We need a lid for the underside of a micro servo, over its circuit board and round its lead. Taking depths in mm down from the seam, and x and y from the centre, it meets a 22.7x11.7 case, R1.1; a 20x9.7 board, its corners cut off by 2.15, lying from 1.3 to 2.1, with at least 2.5 free under all but its corners for components; four round case pegs, 1.2 thick, at x ±5.1, y -1.7 and 7.0, cut flat outside at x ±5.3 and reaching 3.1 down from posts as thick that end on the board; a motor end, 10 wide and 8 across its flats, at y -6.2, reaching 0.7 down; and four 1.2 screws at ±4.35, ±9.85, with 2.1 heads, which pull the whole case together. Three 1.3 cores side by side leave at the +y end, directly under the seam, and mustn't pull on their solder joints; dry use, 60,000 a year.

I mould this lid in PA6-GF30, as a tray 5.8 mm deep with a 0.8 mm floor; that leaves 2.9 mm under the board, except at its corners. Its sides have 1.5 degrees of draft, so it leaves the mould easily.

Each corner has a recess 0.7 mm deep for a screw head, and the floor steps up over it to keep its thickness. The recess's sides at x 3.15 and y 8.65 give the 2.1 mm head 0.15 mm of room; at x 3.3 the side would touch the head, and at y 8.75 it would clear it by only 0.05 mm. Posts round the screws end 0.2 mm short of the board: they catch it in a knock, but tightening the screws can't bend it.

Grooves in the side walls take the case's pegs with 0.05 mm of play, which locates the lid; 0.4 mm of wall remains there. The walls are also relieved for the motor's end.

The lead leaves through a notch 4.0 mm wide and 1.3 mm deep. A ridge 0.25 mm high across it bites into the insulation once the screws are tight, so a tug goes into the case before it reaches the solder.

The part in build123d (millimetres):

```python
"""Bottom cover. z = 0 is its underside, and the seam is at z = 5.8; the Z_ constants count from the screw heads, 0.4 lower."""

import math
from build123d import *

ON = (Align.CENTER, Align.CENTER, Align.MIN)
UNDER = (Align.CENTER, Align.CENTER, Align.MAX)
SIDES = (-1, 1)
BODY_L, BODY_W, CORNER_R = 22.5, 11.5, 1.0
HEAD_PROUD = 0.4
BOTTOM_H = 5.8
MIDDLE_H = 12.5
Z_MIDDLE = HEAD_PROUD + BOTTOM_H  # lower seam
Z_TOP = Z_MIDDLE + MIDDLE_H  # the middle case's upper end
DRAFT, BOTTOM_DRAFT = 0.5, 1.5
FLARE = MIDDLE_H * math.tan(math.radians(DRAFT))  # the middle case widens by its draft toward the lower seam
SMALL_R = 0.15
OUTPUT_Y = 5.35
RECESS_X, RECESS_Y, RECESS_H, RECESS_R = 3.15, 8.65, 0.7, 1.0  # its sides clear the screw's head by 0.15
SCREW_X, SCREW_Y, HEAD_D = 4.35, 9.85, 2.1
SCREWS = [(sx * SCREW_X, sy * SCREW_Y) for sy in SIDES for sx in SIDES]
STAGE_1 = (7, 30)
STAGE_4 = (9, 31)
MODULE = 0.3
PIN_Y = OUTPUT_Y - MODULE * sum(STAGE_4) / 2
MOTOR_Y = PIN_Y - MODULE * sum(STAGE_1) / 2
MOULD_FIT = 0.1
MOUTH = 0.2
WALL = 0.8
FLOOR = 0.8
DECK_T = 1.2
ROOM_R = 0.4
INSIDE_R = 0.25
POST_R = 1.5
SCREW_HOLE_D = 1.3
POST_X, POST_Y = SCREW_X - POST_R, SCREW_Y - POST_R
LIP_GAP = 0.05
CRUSH_Y = (2.4, 7.0)
PEG_Y = (-1.7, CRUSH_Y[1])
PEG_D = 1.2
PEG_L = 1.8
PEG_BACK = 5.3
LEDGE_X, POST_GAP = 4.0, 0.2  # the ledges over the board, and the room under it
MOTOR_D = 10.0
MOTOR_AF = 8.0
MOTOR_L = 12.0
BOARD_T = 0.8
Z_DECK = Z_TOP - DECK_T  # the underside of the middle case's deck, where the motor's front face lies
CORE_D, NOTCH_W = 1.3, 4.0
GRIP_W, GRIP_H = 0.4, 0.25  # ridge in the notch that bites into the lead's insulation
Z_BOARD = Z_MIDDLE - CORE_D  # the board's upper side, on which the lead lies


def mirrored(x, y):
    """Four places, symmetric about both centre lines."""
    return [(sx * x, sy * y) for sx in SIDES for sy in SIDES]


def room_outline(flare=0.0):
    """The inside of the case at a seam."""
    with BuildSketch(mode=Mode.PRIVATE) as outline:
        RectangleRounded(BODY_W + 2 * (flare - WALL), BODY_L + 2 * (flare - WALL), ROOM_R + flare)
    return outline.sketch


def corner_outline(x, y, r, rows=SIDES):
    """Blocks in the corners of the case, from x and y outward into the walls."""
    wide, long = BODY_W / 2 - WALL / 3 - x, BODY_L / 2 - WALL / 3 - y
    with BuildSketch(mode=Mode.PRIVATE) as outline:
        with Locations(*[(sx * (x + wide / 2), sy * (y + long / 2)) for sx in SIDES for sy in rows]):
            Rectangle(wide, long)
        by_reach = outline.vertices().group_by(lambda v: abs(v.X) + abs(v.Y))
        fillet(by_reach[0], r)
        fillet(outline.vertices().group_by(lambda v: abs(v.X) + abs(v.Y))[-1], CORNER_R - WALL / 3)
    return outline.sketch


def tapered(outline, z, height, angle=DRAFT, edge=0.0):
    """An outline, laid at z and drawn up (or down, if height is negative); a positive angle narrows it on its way, and edge rounds its far end."""
    way = (0, 0, math.copysign(1, height))
    solids = []
    for face in (Pos(0, 0, z) * outline).faces():
        prism = Solid.extrude(face, (0, 0, height))
        prism = prism.draft(prism.faces().filter_by(Plane.XY, reverse=True), Plane((0, 0, z), z_dir=way), angle)
        solids.append(prism.fillet(edge, prism.faces().sort_by(Axis((0, 0, 0), way))[-1].edges()) if edge else prism)
    return solids


def post_outline(inner, outer, width, rows):
    """Ribs on both side walls, from inner to outer in x."""
    with BuildSketch(mode=Mode.PRIVATE) as outline:
        with Locations(*[(side * (inner + outer) / 2, y) for side in SIDES for y in rows]):
            Rectangle(outer - inner, width)
    return outline.sketch


def bottom_skin():
    """The bottom cover's outside, with a recess for a screw head in each corner."""
    with BuildPart() as skin:
        with BuildSketch(mode=Mode.PRIVATE) as rim:
            RectangleRounded(BODY_W + 2 * FLARE, BODY_L + 2 * FLARE, CORNER_R + FLARE)
        add(tapered(rim.sketch, BOTTOM_H, -BOTTOM_H, BOTTOM_DRAFT))
        fillet(skin.faces().sort_by(Axis.Z)[0].edges(), SMALL_R)
        with BuildSketch():
            with Locations(*mirrored(RECESS_X + HEAD_D, RECESS_Y + HEAD_D)):
                RectangleRounded(2 * HEAD_D, 2 * HEAD_D, RECESS_R)
        extrude(amount=RECESS_H, mode=Mode.SUBTRACT)
    return skin.part


def motor_outline(gap=0.0):
    with BuildSketch(mode=Mode.PRIVATE) as outline:
        Circle(MOTOR_D / 2 + gap)
        Rectangle(2 * MOTOR_D, MOTOR_AF + 2 * gap, mode=Mode.INTERSECT)
    return outline.sketch


skin = bottom_skin()
with BuildPart() as cover:
    add(skin)
    # The room for the board; its floor steps up over the corner recesses, which carry the screw posts
    add(tapered(room_outline(FLARE), BOTTOM_H, FLOOR - BOTTOM_H, BOTTOM_DRAFT, INSIDE_R), mode=Mode.SUBTRACT)
    add(tapered(corner_outline(RECESS_X - FLOOR, RECESS_Y - FLOOR, RECESS_R + FLOOR), FLOOR, RECESS_H))
    # The posts end just under the board's corners: they catch it in a knock, and the screws can't press it
    post_top = Z_BOARD - BOARD_T - POST_GAP - HEAD_PROUD
    add(tapered(corner_outline(POST_X, POST_Y, POST_R), post_top, RECESS_H - post_top, -DRAFT))
    # Grooves in the side walls take the middle case's posts and pegs
    foot = Z_BOARD - PEG_L - MOUTH - HEAD_PROUD
    add(tapered(post_outline(LEDGE_X, PEG_BACK + LIP_GAP, PEG_D + 2 * LIP_GAP, PEG_Y), foot, BOTTOM_H - foot, -DRAFT), mode=Mode.SUBTRACT)
    # The walls give way to the motor's end bell
    extrude(Pos(0, MOTOR_Y, BOTTOM_H) * motor_outline(MOULD_FIT), Z_DECK - MOTOR_L - MOUTH - Z_MIDDLE, mode=Mode.SUBTRACT)
    # The lead's notch, and the ridge that pinches the lead against the middle case
    with Locations((0, BODY_L / 2, BOTTOM_H)):
        Box(NOTCH_W, 4 * WALL, CORE_D, align=UNDER, mode=Mode.SUBTRACT)
    with Locations((0, BODY_L / 2 + FLARE - WALL + GRIP_W / 2, BOTTOM_H - CORE_D)):
        Box(NOTCH_W, GRIP_W, GRIP_H, align=ON)
    with Locations(*SCREWS):
        Cylinder(SCREW_HOLE_D / 2, BOTTOM_H, align=ON, mode=Mode.SUBTRACT)

result = cover.part
```
